The plug is the turning part of a quarter-turn tap for hot drinking water. Heights are from the axis of the water passage.

- The brass body is 22 mm tall, from −11 to +11 mm. Its conical bore is Ø11 at height 0 and widens upward by 1 in 7 on diameter. A Ø7 passage crosses it.
- A bought grooved pin, Ø4 × 10 mm, is pressed into the plug at +9.5 mm, 90° from the lever. It must stand out 8 mm from the axis to meet the body's stops.
- Below the body come a 1.2 mm washer that must turn with the plug (hole Ø6.2 with flats 5.2 mm apart), a spring 1.9 mm high that pulls with 15 N, and an M6 lock nut 6 mm high.
- The lever's M5 stud, 6.4 mm long with a Ø12.5 shoulder, enters sideways at +24 mm. The lever points along the flow when the tap is open.
- Lever load: 10 N, 55 mm from the axis.
- No drip when shut; wear must be taken up.
- 20,000 a year.

Sealing depends on the cone, so the plug is turned from CW617N brass bar, lapped to a 1:7 taper and plated with the cone masked. That brass contains lead; for drinking water it should become CW724R.

The cross hole is Ø6. When shut, about 1.7 mm of cone lies between its edge and the Ø7 passage on each side. The cone stops 1 mm short of the body's underside, so the spring can draw it deeper as it wears.

The tail is M6 with two flats 5 mm apart, which turn the washer with the plug. It is 10.5 mm long, enough for washer, spring and nut.

The Ø12.7 head has two flats 11 mm apart, one of them a seat for the lever's shoulder. The M5 thread there is 7.7 mm deep for a 6.4 mm stud, and runs parallel to the cross hole, so the lever shows the flow. The pin's hole is 9 mm deep and passes 4.5 mm above the cross hole.

CAD program (CadQuery, mm):

```python
"""Plug."""

from math import radians, tan
import cadquery as cq

M5 = 5
M6 = 6


def plug_r(z):
    return (PLUG_D + z * TAPER) / 2


BARREL_H = 22
PORT_D = 6
PLUG_D = 11
TAPER = 1 / 7
PIN_D = 4
PIN_Z = 9.5
PIN_HOLE = 9
TAIL_Z0 = -20.5
TAIL_Z1 = -10
TAIL_FLATS = 5
CHAMFER = 0.5
HEAD_D, HEAD_FLATS, FLATS_Z, HEAD_Z, BUTTON_D, BUTTON_Z, LEVER_Z = 12.7, 11, 17.5, 30, 9.5, 32, 24
STUD_DRILL = 4.2
STUD_TAP = 7.7
STUD_HOLE = 9
PLUG = [(M6 / 2 - CHAMFER, TAIL_Z0), (M6 / 2, TAIL_Z0 + CHAMFER), (M6 / 2, TAIL_Z1), (plug_r(TAIL_Z1), TAIL_Z1),
        (HEAD_D / 2, (HEAD_D - PLUG_D) / TAPER), (HEAD_D / 2, HEAD_Z), (BUTTON_D / 2, HEAD_Z), (BUTTON_D / 2, BUTTON_Z), (0, BUTTON_Z)]


def revolved(points):
    return cq.Workplane("XZ").polyline(points).close().revolve(360, (0, 0), (0, 1))


def drilled(d, depth, angle=118):
    """What a drill takes out, from z = 0 down."""
    return revolved([(0, 0), (0, -depth - d / 2 / tan(radians(angle / 2))), (d / 2, -depth), (d / 2, 0)])


plug = (
    revolved([(0, TAIL_Z0), *PLUG])
    .edges("%CIRCLE").filter(lambda e: abs(e.Center().z - HEAD_Z) < 0.01).fillet(0.5)
    .faces(">Z").edges().fillet(1)
)

for flats, z, way in ((HEAD_FLATS, FLATS_Z, 1), (TAIL_FLATS, TAIL_Z1, -1)):
    x = (flats + HEAD_D) / 2
    plug = plug.cut(
        cq.Workplane("XY", origin=(0, 0, z))
        .pushPoints([(x, 0), (-x, 0)])
        .rect(HEAD_D, HEAD_D)
        .extrude(way * BARREL_H)
    )

plug = plug.cut(cq.Workplane("YZ").circle(PORT_D / 2).extrude(HEAD_D / 2, both=True))

stud = (HEAD_FLATS / 2, 0, LEVER_Z)
plug = (
    plug
    .cut(drilled(STUD_DRILL, STUD_HOLE, 140).rotate((0, 0, 0), (0, 1, 0), 90).translate(stud))
    .cut(cq.Workplane("YZ", origin=stud).circle(M5 / 2).extrude(-STUD_TAP))
)

plug = plug.cut(
    drilled(PIN_D, PIN_HOLE + 1)
    .rotate((0, 0, 0), (1, 0, 0), -90)
    .translate((0, plug_r(PIN_Z) + 1, PIN_Z))
)

result = plug
```
